A drone's camera hangs from this part and turns below it about an upright axis. Heights are from the top face of the turning arm, on that axis.

- Four silicone dampers, with 4.5 mm necks for a 2 mm plate, stand on a 45 mm square. The plate's top is at 14 mm.
- Two flanged bearings, 6 × 10 × 2.5 mm, have their flanges against faces at 3.5 and 9.8 mm.
- Stator: 20 mm outside, 12.04 mm bore, from 3.9 to 6.9 mm. The turning magnet ring round it is 24.4 mm across and reaches 7.4 mm.
- Round sensor board: 24.6 mm, on the 9.8 mm level, with M1.6 screws 9.4 mm to each side. The stator's leads pass up to it.
- Control board above: M2 holes on a 28 mm square, underside at 16.5 mm.
- Two 2 mm pins on the arm, 10.8 mm apart, 15.85 mm from the axis and 3.5 mm high, must be stopped just past ±135° of turn.
- Hanging load 300 g; 400 a year.

The bearings, stator and sensor must share one axis, so I mill drum and mounting plate from one block of 6061. At 400 a year that needs no tooling beyond fixtures.

The drum is 28 mm outside with a 25.2 mm bore, which leaves 0.4 mm round the magnet ring. A 1.6 mm web divides motor from sensor. From it hangs a 12 mm tube that carries the stator outside and both bearings inside, in 10.02 mm seats for retaining compound. A 4 mm hole lets the stator's leads through.

Four arms, 9 mm wide and 2 mm thick, reach the dampers. A quarter of 300 g at 17.8 mm from the drum bends an arm with 13 N mm, or about 2 MPa. Four posts, 2.5 mm high, hold the control board clear.

A lug beside the drum, 9 mm wide, reaches down to 2 mm and overlaps the arm's pins by 1.5 mm. It meets them about 5° past the working range.

The model, in CadQuery:

```python
"""Gimbal base."""

import cadquery as cq

LEAD_IN = 0.3  # chamfer at both mouths of the bearing bore
COIL_LEAD_X = -9.4
COIL_HOLE_D = 4
DRUM_D, DRUM_BORE, DRUM_ZS, WEB_ZS = 28, 25.2, (2, 14), (8.2, 9.8)
BEARING = dict(bore=6, shaft=5.98, outer=10, seat=10.02, width=2.5, flange=11.2, flange_t=0.5)  # MF106
BEARING_TUBE_D, BEARING_TUBE_Z = 12, 3.5
GIMBAL_STACK_ZS = (3.9, 6.9)
ENCODER_SCREWS = [(0, s * 9.4) for s in (-1, 1)]
DAMPER_SQUARE = 45
DAMPER_NECK = 4.5
BASE_T = 2
BASE_POST = 28
BASE_POST_H = 2.5
YAW_LUG = (16.8, 9)


def drum():
    """A motor drum: a web, the bearing tube that carries the stator, and a room for the encoder."""
    (low, high), (web0, web1), bore, seat = DRUM_ZS, WEB_ZS, DRUM_BORE / 2, BEARING["seat"] / 2
    tube = BEARING_TUBE_D / 2
    profile = [
        (seat, BEARING_TUBE_Z + LEAD_IN),
        (seat + LEAD_IN, BEARING_TUBE_Z),
        (tube, BEARING_TUBE_Z),
        (tube, GIMBAL_STACK_ZS[1]),
        (tube + 0.6, GIMBAL_STACK_ZS[1]),
        (tube + 0.6, web0),
        (bore, web0),
        (bore, low),
        (DRUM_D / 2, low),
        (DRUM_D / 2, high),
        (bore, high),
        (bore, web1),
        (seat + LEAD_IN, web1),
        (seat, web1 - LEAD_IN),
    ]
    body = cq.Workplane("XZ").polyline(profile).close().revolve(360, (0, 0), (0, 1))
    screws = cq.Workplane("XY", origin=(0, 0, web0)).pushPoints(ENCODER_SCREWS).circle(1.6 / 2).extrude(web1 - web0)
    # the stator's leads
    leads = cq.Workplane("XY", origin=(COIL_LEAD_X, 0, web0)).circle(COIL_HOLE_D / 2).extrude(web1 - web0)
    return body.cut(screws).cut(leads)


top, reach = DRUM_ZS[1], DAMPER_SQUARE * 2**0.5
floor = cq.Workplane("XY", origin=(0, 0, top - BASE_T))

plate = (
    floor.circle(DRUM_D / 2).extrude(BASE_T)
    .union(floor.slot2D(reach + 9, 9, 45).extrude(BASE_T))
    .union(floor.slot2D(reach + 9, 9, -45).extrude(BASE_T))
)
# the corners where the arms meet the drum
plate = (
    plate.edges("|Z")
    .edges(cq.selectors.BoxSelector((-13, -13, 0), (13, 13, top + 1)))
    .fillet(4)
)
plate = (
    plate
    .union(floor.box(YAW_LUG[0], 22, BASE_T, centered=(False, True, False)))  # web that carries the lug
    .cut(floor.circle(DRUM_BORE / 2 + 0.5).extrude(BASE_T))
)

lug_x = DRUM_BORE / 2 + 0.4
lug = cq.Workplane("XY", origin=(lug_x, 0, DRUM_ZS[0])).box(
    YAW_LUG[0] - lug_x, YAW_LUG[1], top - DRUM_ZS[0], centered=(False, True, False)
)
posts = (
    cq.Workplane("XY", origin=(0, 0, top))
    .rarray(BASE_POST, BASE_POST, 2, 2)
    .circle(4.4 / 2)
    .extrude(BASE_POST_H)
)
post_holes = floor.rarray(BASE_POST, BASE_POST, 2, 2).circle(2 / 2).extrude(BASE_T + BASE_POST_H)
damper_holes = floor.rarray(DAMPER_SQUARE, DAMPER_SQUARE, 2, 2).circle(DAMPER_NECK / 2).extrude(BASE_T)

result = plate.union(lug).union(drum()).union(posts).cut(post_holes).cut(damper_holes)
```
